- Holds one end of the tension spring that pulls a ride's handlebar straight.
- It stands on a flat stainless lever, 5 mm thick and 20 mm wide with a round end, which turns with the bar. Handlebar and lever stay unpainted.
- Datum: the handlebar's axis and the lever's top face.
- The spring is 20 mm outside, of 2 mm wire, with a hook at each end. It leads away from the handlebar's axis, and its coils must clear the lever by 1 mm.
- The hook must pull at a point 68 mm from the axis.
- The bar turns 25° each way, and the spring then pulls up to 40° out of the lever's line, with about 30 N.
- Quantity: 100 a year.

The spring's radius and 1 mm of air put the hook 11 mm above the lever. The lug is a small upright plate, 3 mm thick with a 10 mm wide foot, laser-cut from 304 so that it can be TIG welded to the lever and left bare.

The hole is 4 mm, loose enough for the 2 mm hook to swing. It is set 1 mm back, because the wire bears on the hole's edge and not in its middle; the wire's centre then lies exactly 68 mm out. The nose round the hole reaches 5 mm toward the spring and leaves 4 mm of metal in front of the hook.

With the bar hard over, about 19 N acts across the plate. At the foot that is 0.2 N m over 15 mm³, or 14 MPa. The rear top corner is rounded to 4 mm.

The model, in build123d:

```python
"""Lever lug. y points up from the lever's top face; x = 0 is the hook's place, 68 mm from the handlebar's axis, and +x leads away from that axis, toward the spring."""

from build123d import *

SOCKET_Z = (645, 700)
STEER_BUSH = (20, 26, 20, 32, 3)
STEM_COLLAR = 6
LEVER_T = 5
SPRING_D = 20
SPRING_WIRE = 2
LEVER_Z = SOCKET_Z[1] + STEER_BUSH[4] + STEM_COLLAR
SPRING_Z = LEVER_Z + LEVER_T + SPRING_D / 2 + 1
SPRING_LUG_W, SPRING_LUG_T, HOOK_HOLE = 10, 3, 4
high = SPRING_Z - LEVER_Z - LEVER_T

with BuildPart() as lug:
    with BuildSketch() as flat:
        Rectangle(SPRING_LUG_W, high + SPRING_LUG_W / 2, align=(Align.MAX, Align.MIN))
        fillet(flat.vertices().group_by(Axis.Y)[-1].sort_by(Axis.X)[0], 4)
        with Locations((0, high)):
            Circle(SPRING_LUG_W / 2)
    extrude(amount=SPRING_LUG_T / 2, both=True)
    with Locations(((SPRING_WIRE - HOOK_HOLE) / 2, high)):
        Hole(HOOK_HOLE / 2)

result = lug.part
```
